An M12 encoder plug passes through a thin housing wall. This part holds the plug from inside the housing.

Requirements, from the plug's axis:
- Wall: 2.5 mm thick, 12.2 mm hole, and two holes for countersunk M3 x 8 screws 10 mm above and below the axis.
- Plug: M12 x 1 thread, with a 14 mm collar at its inner end. It must stand far enough out of the wall for a cable nut.
- A 1 mm rubber gasket between this part and the wall must seal plug and screws, squeezed to 0.8 mm however hard the screws are tightened. Plug and screws go in with thread sealant.
- Room inside: 14 mm above and below; to one side the wall starts to curve inward at 7.8 mm, with a 4.2 mm radius.
- It takes the tightening of the cable's nut.
- Volume: 400 a year.

The 2.5 mm wall is too thin to hold the M12 thread well, so the thread moves into a separate flange behind it. This is milled from 6061-T6 flat bar, 6 mm thick, which leaves 5.2 mm of M12 x 1 thread.

A slot 15 mm wide and 0.8 mm deep takes the gasket. The two lands beside it, each 0.8 mm wide inside the chamfer, stop on the wall. The squeeze is thus set by the slot's depth and not by the screws, and the clamp is metal to metal.

The outline is a 26 mm circle, which leaves 1.5 mm of metal outside the M3 threads. Two flats cut it to 17.4 mm. Together with a 0.4 mm chamfer on the wall side, they keep it clear of the room's rounded corner, but for the edge of one land. This edge is 8.3 mm from the axis, 0.5 mm into the curve, where the wall stands 4.2 - √(4.2² - 0.5²) = 0.03 mm proud. The flange thus tilts by 0.1°, and the gasket is squeezed to between 0.80 and 0.83 mm, which is still enough to seal.

Both M3 threads go right through, as does the M12 thread, so the gasket alone can't be trusted to seal them: the sealant must fill them. It must also set firmly enough to hold the plug, because the cable's nut, when tightened, turns the plug the way that unscrews it from the flange.

The part in FreeCAD (millimetres):

```python
"""M12 flange. The plug's axis is z, the wall lies on the lands at z = 6, and y points up."""

import FreeCAD as App
import Part
from FreeCAD import Vector

LEAD_IN = 0.4
M12_SCREWS = 20
M12_FLANGE_D = 26
M12_FLANGE_W = 17.4
M12_FLANGE_T = 6
M12_SLOT_W = 15
M12_SLOT_DEPTH = 0.8
DOWN = Vector(0, 0, -1)


def tapped(at, along, size, thread, mouth=None):
    """A tapped hole from the point `at` on a face; mouth is the diameter of its 90 degree countersink."""
    mouth = size + 0.4 if mouth is None else mouth
    hole = Part.makeCylinder(size / 2, thread, at, along)
    if mouth:
        hole = hole.fuse(Part.makeCone(mouth / 2, size / 2, (mouth - size) / 2, at, along))
    return hole


M12_FLANGE_HOLES = [
    tapped(Vector(0, 0, M12_FLANGE_T - M12_SLOT_DEPTH), DOWN, 12, M12_FLANGE_T + 2, 0),
    *(tapped(Vector(0, s * M12_SCREWS / 2, M12_FLANGE_T - M12_SLOT_DEPTH), DOWN, 3, M12_FLANGE_T + 1) for s in (1, -1))]


def make_m12_flange():
    length = M12_FLANGE_D + 2
    flange = Part.makeCylinder(M12_FLANGE_D / 2, M12_FLANGE_T)
    # flats make room for the wall's rounded corner
    flange = flange.common(Part.makeBox(M12_FLANGE_W, length, M12_FLANGE_T, Vector(-M12_FLANGE_W / 2, -length / 2, 0)))
    flange = flange.Solids[0]
    top = [e for e in flange.Edges if e.CenterOfMass.z > M12_FLANGE_T - 0.01]
    flange = flange.makeChamfer(LEAD_IN, top)
    slot = Part.makeBox(M12_SLOT_W, length, 2 * M12_SLOT_DEPTH,
                        Vector(-M12_SLOT_W / 2, -length / 2, M12_FLANGE_T - M12_SLOT_DEPTH))
    flange = flange.cut(slot)
    for hole in M12_FLANGE_HOLES:
        flange = flange.cut(hole)
    return flange.removeSplitter()


result = make_m12_flange()
Part.show(result)
```
